This part closes the top of an 85 mm ball toy and carries its head. Heights run from the ball's lowest point; the seam is at z 42.5 mm and the top is to be flat at about z 66.

Below it, the lower shell has a lip 82.4 mm across, up to z 44.3. Two 2.2 x 6.5 tapping screws come up from z 48.6, on radius 35 at -48° and 132°; their seats end at z 50, each at the bottom of a socket 4.6 mm across, whose rim is 7.2 mm across and reaches z 50.8. On top sits the neck's flange, 53 mm across, underside at z 65.4, with a 2.4 mm key at x 21 and screws from below at y ±13.4. A 20 mm loudspeaker faces up on the axis at z 63.4 and must be heard through the neck. A 4 mm button rises at x -31; its 5.4 mm flange must stay inside. A laser beam leaves at z 52.2 towards -97°, dipping 20°.

The head sees 70 N upward, or 50 N sideways at z 88. Inner parts reach a radius of 40.6 mm about the seam's centre. We need 50,000 a year.

The shell continues the ball and passes the head's load to two screws, 70 / 2 = 35 N each. ABS, injection moulded with a 1.7 mm wall, gives the sphere and all the seats in one piece.

The neck's flange sits in a recess 53.2 mm across, over a floor that is again 1.7 mm thick. That floor has a 16.8 mm opening for the sound, two screw holes and the key's hole. The button's hole is 4.3 mm, so the 5.4 mm flange cannot come out.

Two bosses hang down to z 50 and are ribbed to the wall. Each takes 5.1 mm of thread. At the seam a rebate clears the lower lip by 0.25 mm.

The beam leaves through an upright slot, 5.4 x 11.6 mm, with a rim 0.9 mm wide and 0.3 mm proud. The slot faces sideways, across the mould's pull, so it needs one slide. The shoulder's edge has a 4 mm radius.

The model, in build123d:

```python
"""Upper shell."""

import math
from build123d import *

BALL_R = 42.5
SEAM_Z = BALL_R
WALL = 1.7
MID_R = BALL_R - WALL / 2
SEAM_BREAK = 0.25
LAP_H = 1.8
LAP_R = 41.2
LAP_PLAY = 0.25
SHOULDER_Z, SHOULDER_EDGE = 66.5, 4
CEILING_Z = SHOULDER_Z - WALL
DRAFT = 0.6
RIB = 1.1
PLATE = 1.3
PILOT_D, CLEAR_D, BOSS_D = 1.75, 2.4, 4.4
WELL_R = 35
WELL_ANGLES = (-48, 132)
WELL_TOP_Z = 50
WELL_PILOT_Z = 62
LEAD_IN = 0.3
LASER_TURN, SLOT_Z, SLOT_W, SLOT_H, SLOT_RIM_W, SLOT_RIM_H = -7, 52.2, 5.4, 11.6, 0.9, 0.3
BUTTON_X = -31
BUTTON_D = 4
BUTTON_FLANGE_D = 5.4
SPEAKER_D = 20  # outside diameter
SPEAKER_RIM = 1.6  # width of the gasket on the rim
FLANGE_R = 26.5
NECK_Z = 65.4
RECESS_Z = NECK_Z - WALL  # underside of the flange's seat
NECK_SCREW_Y = 13.4
KEY_X = 21
KEY_D = 2.4


def polar(radius, angle):
    return radius * math.cos(math.radians(angle)), radius * math.sin(math.radians(angle))


WELLS = [polar(WELL_R, angle) for angle in WELL_ANGLES]


def ball(radius, z=SEAM_Z):
    """A sphere about the ball's centre."""
    return Pos(0, 0, z) * Rot(0, 0, 110) * Solid.make_sphere(radius)


def post(d, root, end, at=(0, 0), draft=DRAFT):
    """A drafted boss or core pin from the height root to its free end, where it is d across."""
    height = abs(end - root)
    return Solid.make_cone(d / 2 + height * math.tan(math.radians(draft)), d / 2, height, Plane((*at, root), z_dir=(0, 0, end - root)))


def drafted(outline, root, end, edge=0, draft=DRAFT):
    """A drafted wall from the height root to its free end, where it has this outline and a rounded edge."""
    height = abs(end - root)
    with BuildPart() as wall:
        with BuildSketch(Plane.XY.offset(root)):
            add(outline)
            offset(amount=height * math.tan(math.radians(draft)), kind=Kind.INTERSECTION)
        extrude(amount=height, taper=draft)
        if edge:
            fillet(wall.faces().sort_by(Axis.Z)[-1].edges(), edge)
        if end < root:
            mirror(about=Plane.XY.offset(root), mode=Mode.REPLACE)
    return wall.part


def block(length, width, root, end, at=(0, 0), corner=0, turn=0):
    """A drafted rib or pocket, length x width at its free end."""
    with BuildSketch() as outline:
        with Locations(at):
            if corner:
                RectangleRounded(length, width, corner, rotation=turn)
            else:
                Rectangle(length, width, rotation=turn)
    return drafted(outline.sketch, root, end)


def pin(d, low, high, at=(0, 0)):
    """A plain pin or hole."""
    return Solid.make_cylinder(d / 2, high - low, Plane((*at, low)))


def lead_in(d, mouth, way, at=(0, 0)):
    """The countersink at the mouth of a hole that runs up (1) or down (-1)."""
    return Solid.make_cone(d / 2 + LEAD_IN, d / 2 - LEAD_IN, 2 * LEAD_IN, Plane((*at, mouth), z_dir=(0, 0, way)))


def on_ball(radius, z):
    """Radius and height of the circle in which a level plane cuts a sphere about the ball's centre."""
    return math.sqrt(radius**2 - (z - SEAM_Z) ** 2), z


def shoulder_section(inset):
    """Half a section of the ball's upper part with its flat shoulder, so far under the skin."""
    top = on_ball(BALL_R - inset, SHOULDER_Z - inset)
    with BuildSketch() as section:
        with BuildLine():
            RadiusArc((BALL_R - inset, SEAM_Z), top, inset - BALL_R)
            Polyline(top, (0, top[1]), (0, SEAM_Z), (BALL_R - inset, SEAM_Z))
        make_face()
        fillet(section.vertices().group_by(Axis.Y)[-1].sort_by(Axis.X)[-1], SHOULDER_EDGE - inset)
    return section.sketch


def shoulder_body(inset):
    with BuildPart() as body:
        revolve(Plane.XZ * shoulder_section(inset), Axis.Z)
    return body.part


def slot_prism(grow):
    """The laser slot's outline, drawn through the wall."""
    with BuildPart() as prism:
        with BuildSketch(Plane.XZ.offset(BALL_R - 6)):
            with Locations((0, SLOT_Z)):
                SlotOverall(SLOT_H + 2 * grow, SLOT_W + 2 * grow, rotation=90)
        extrude(amount=40)
    return Rot(0, 0, LASER_TURN) * prism.part


def upper_fittings():
    """What hangs inside the upper shell."""
    with BuildPart() as fittings:
        add(pin(2 * (FLANGE_R + PLATE), RECESS_Z, SHOULDER_Z))
        for at, angle in zip(WELLS, WELL_ANGLES):
            add(post(BOSS_D, SHOULDER_Z, WELL_TOP_Z, at))
            add(block(6, RIB - 0.1, SHOULDER_Z, WELL_TOP_Z + 2, polar(WELL_R + 4.5, angle), turn=angle))
        add(shoulder_body(WALL / 2), mode=Mode.INTERSECT)
    return fittings.part


with BuildPart() as shell:
    with BuildSketch(Plane.XZ):
        add(shoulder_section(0))
        add(shoulder_section(WALL), mode=Mode.SUBTRACT)
        # rebate for the lower shell's lip, and the broken edge at the seam
        rebate, top = LAP_R + LAP_PLAY, SEAM_Z + LAP_H + 0.1
        Polygon((0, SEAM_Z), (rebate + 0.03, SEAM_Z), (rebate, top), (0, top), align=None, mode=Mode.SUBTRACT)
        Polygon((BALL_R - SEAM_BREAK, SEAM_Z), (BALL_R + 1, SEAM_Z), (BALL_R + 1, SEAM_Z + SEAM_BREAK + 1), align=None, mode=Mode.SUBTRACT)
    revolve(axis=Axis.Z)
    add((slot_prism(SLOT_RIM_W) & ball(BALL_R + SLOT_RIM_H)) - ball(MID_R + 0.3))
    add(upper_fittings())
    add(slot_prism(0), mode=Mode.SUBTRACT)
    # seat of the neck
    add(pin(2 * FLANGE_R + 0.2, NECK_Z, SHOULDER_Z + 1), mode=Mode.SUBTRACT)
    add(pin(KEY_D + 0.2, RECESS_Z - 1, SHOULDER_Z, (KEY_X, 0)), mode=Mode.SUBTRACT)
    for y in (-NECK_SCREW_Y, NECK_SCREW_Y):
        add(pin(CLEAR_D, RECESS_Z - 1, SHOULDER_Z, (0, y)), mode=Mode.SUBTRACT)
    # the speaker sounds into the neck
    add(pin(SPEAKER_D - 2 * SPEAKER_RIM, RECESS_Z - 1, SHOULDER_Z), mode=Mode.SUBTRACT)
    # button
    add(pin(BUTTON_D + 0.3, RECESS_Z, SHOULDER_Z + 1, (BUTTON_X, 0)), mode=Mode.SUBTRACT)
    add(pin(BUTTON_FLANGE_D + 0.4, RECESS_Z - 1, CEILING_Z, (BUTTON_X, 0)), mode=Mode.SUBTRACT)
    add(lead_in(BUTTON_D + 0.3, CEILING_Z, 1, (BUTTON_X, 0)), mode=Mode.SUBTRACT)
    for at in WELLS:
        add(post(PILOT_D - 0.2, WELL_TOP_Z, WELL_PILOT_Z, at), mode=Mode.SUBTRACT)

result = shell.part
```
